Pupils' code signals through a ring of 72 lights round the underside of a quadcopter, and this part carries the self-adhesive strip, 8 mm high with a pitch of about 5.6 mm, facing outward. Heights are from the floor and radii from the craft's centre: four pairs of leg plates at 45° to the axes each offer a nose 6 mm wide over the pair and 2 mm high, from 61 to 63 mm up, which reaches in from a shoulder at radius 65.5 mm to 60.5 mm; the stiffening ribs above the noses start at 65 mm, and the computer's sockets at the tail reach up to 50.6 mm. It bears only its own weight and the strip's 9 g, and 2,000 are needed a year.

The lights set the size: 72 at 5.6 mm need a circle of about 64 mm radius. A strip of 1 mm polycarbonate, cut flat and bent hot over a form, makes it with little weight.

The hoop is 13 mm high and fits between sockets and ribs. The LEDs use the lower 8.5 mm. Above them, four windows of 6.5 × 2.4 mm take the noses, so the legs carry the hoop with no screw between them.

The ends overlap by 24°, about 27 mm, at the tail. The arcs close in by one thickness over the turn, so the two layers lie flat on each other. Two M2 screws join them. There the hoop is 2.5 mm higher, which lifts the screw heads clear of the strip and still leaves 2.9 mm of sheet above the holes.

CAD program (FreeCAD, mm):

```python
"""LED hoop. Bent hot over a form. Its ends overlap at the tail, and two screws join them above the LED strip.
z = 0 is the hoop's lower edge, 52 mm above the floor; ARM_Z, NOSE_Z, HOOP_Z and LAP_SCREW_Z are heights from the floor."""

import FreeCAD as App
import Part
from FreeCAD import Vector
from math import cos, radians, sin

PLATE = 2
M2_HOLE = 2.2
ARM_Z = 78  # underside of the arms
RIB_DEPTH = 13
NOSE_Z = 61
NOSE_H = 2
HOOP_R, HOOP_T, HOOP_H = 63, 1, 13
HOOP_Z = ARM_Z - RIB_DEPTH - HOOP_H
HOOP_WINDOW = (3 * PLATE + 0.5, NOSE_H + 0.4)
LAP, LAP_LUG, LAP_SCREWS, LAP_SCREW_Z = (78, 102), 2.5, (83, 97), 63.5  # at the tail; degrees, and heights
LAP_STEP, HOOP_FLAT = HOOP_T + 0.02, 1.2  # between the two layers of the lap; straight between the hoop's arcs
UP = Vector(0, 0, 1)


def polar(r, angle):
    return Vector(r * cos(radians(angle)), r * sin(radians(angle)), 0)


def hoop_arcs(start, end):
    """Centre, inside radius, first and last angle of the hoop's arcs. They close in by one thickness a turn, so that the ends lie on each other."""
    centre = Vector(LAP_STEP / 4, HOOP_FLAT / 2, 0)
    return [(centre, HOOP_R + LAP_STEP / 2, start, 180), (centre * -1, HOOP_R, 180, 360), (centre, HOOP_R - LAP_STEP / 2, 0, end)]


def hoop_band(out, thick, start, end):
    sides = []
    for lift in (out, out + thick):
        arcs = [Part.makeCircle(r + lift, c, UP, first, last) for c, r, first, last in hoop_arcs(start, end)]
        side = arcs[:1]
        for arc, following in zip(arcs, arcs[1:]):
            side += [Part.makeLine(arc.valueAt(arc.LastParameter), following.valueAt(following.FirstParameter)), following]
        sides.append(side)
    inner, outer = sides
    first_end = Part.makeLine(outer[0].valueAt(outer[0].FirstParameter), inner[0].valueAt(inner[0].FirstParameter))
    last_end = Part.makeLine(inner[-1].valueAt(inner[-1].LastParameter), outer[-1].valueAt(outer[-1].LastParameter))
    return Part.Face(Part.Wire([*inner, last_end, *reversed(outer), first_end]))


hoop = hoop_band(0, HOOP_T, *LAP).extrude(Vector(0, 0, HOOP_H + LAP_LUG))
centre, lap_r = hoop_arcs(*LAP)[0][:2]

# only the lap keeps the full height
above = Part.makeCylinder(2 * HOOP_R, 2 * LAP_LUG, centre + Vector(0, 0, HOOP_H), UP, 360 - (LAP[1] - LAP[0]))
above.rotate(centre, UP, LAP[1])
hoop = hoop.cut(above).removeSplitter()

width, height = HOOP_WINDOW
window = Part.makeBox(5 * HOOP_T, width, height, Vector(HOOP_R - 2.5 * HOOP_T, -width / 2, NOSE_Z + NOSE_H / 2 - HOOP_Z - height / 2))
for angle in (45, 135, 225, 315):
    hoop = hoop.cut(window.rotated(Vector(0, 0, 0), UP, angle))

for angle in LAP_SCREWS:
    base = centre + polar(lap_r - 2 * HOOP_T, angle) + Vector(0, 0, LAP_SCREW_Z - HOOP_Z)
    hoop = hoop.cut(Part.makeCylinder(M2_HOLE / 2, 4 * HOOP_T, base, polar(1, angle)))

result = hoop
Part.show(result)
```
